At the bottom of a moxa burner a frame has to carry the burn tube and an ash gauze while the ember's heat passes down to the patient.

All parts share one axis; the frame's top is the datum.
- Burn tube: stainless, 35 mm outside, 33 mm bore, stands on the frame. With stick and weight it comes to about 0.12 kg.
- Liner: stainless tube, 80 mm outside, 1 mm wall, also stands on it.
- Gauze: lies underneath, with a brim of 83 mm. Its middle rises through the frame as a cone 30 mm across.
- Plastic cup: three posts, 4.8 mm across, at radius 47 mm and at 30, 150 and 270 degrees, take 2.2 mm tapping screws. Their tops are 1 mm below the datum.

The ember is 19 mm above. Stub and ash are tipped out after each session. Leave the ring between the two tubes as open as you can. Quantity: 1,500 a year.

Two rings and a few spokes, all flat, can be laser cut in one piece. The sheet is 1 mm 304, which fits between the tubes and the posts, stands the heat and welds to tubes and gauze.

- The inner ring runs from radius 16 to 20.5 mm. The burn tube stands on it, and the cone passes its eye with 1 mm to spare.
- The outer ring runs from 37 to 42.5 mm, under the liner and over the gauze's brim.
- Three spokes, 4 mm wide, join them. They cover 3 × 4 × 16.5 = 198 of 2,980 mm², so the frame leaves 93% of the space between the rings open.
- Three round ears, 10 mm across, reach the cup's posts and have 2.6 mm holes for the screws. Only these ears touch the plastic, so little heat gets across.

Tumbling takes the burr off the edges before welding.

The model, in FreeCAD:

```python
"""Ash screen. A frame that carries the burn tube, with the ash gauze under it.
Its underside is z = 0, so the datum, its top, lies at z = 1."""

import math
import FreeCAD as App
import Part
from FreeCAD import Vector


def ring(count, circle, start=0):
    """Places evenly spaced on a circle of that diameter."""
    return [polar(circle / 2, start + 360 * k / count) for k in range(count)]


def polar(radius, angle):
    return radius * math.cos(math.radians(angle)), radius * math.sin(math.radians(angle))


SCREEN_R, SCREEN_T, SCREEN_RINGS, SCREEN_SPOKE, CUP_SCREWS = 42.5, 1, (16, 20.5, 37), 4, ring(3, 94, 30)

O, Z = Vector(0, 0, 0), Vector(0, 0, 1)

eye, hub, rim = SCREEN_RINGS

# The seams of the disc and the lugs are turned to where they overlap
disc = Part.makeCylinder(SCREEN_R, SCREEN_T).rotated(O, Z, 30)
lugs = []
for x, y in CUP_SCREWS:
    lug = Part.makeCylinder(5, SCREEN_T, Vector(x, y, 0))
    lugs.append(lug.rotated(Vector(x, y, 0), Z, math.degrees(math.atan2(-y, -x))))
frame = disc.multiFuse(lugs).cut(Part.makeCylinder(rim, SCREEN_T))

spoke = Part.makeBox(rim - hub + 2, SCREEN_SPOKE, SCREEN_T, Vector(hub - 1, -SCREEN_SPOKE / 2, 0))
spokes = [spoke.rotated(O, Z, angle) for angle in (0, 120, 240)]

screen = frame.multiFuse(spokes + [Part.makeCylinder(hub, SCREEN_T)])
screen = screen.cut(Part.makeCylinder(eye, SCREEN_T))
for x, y in CUP_SCREWS:
    screen = screen.cut(Part.makeCylinder(2.6 / 2, SCREEN_T, Vector(x, y, 0)))

result = screen.removeSplitter()
Part.show(result)
```
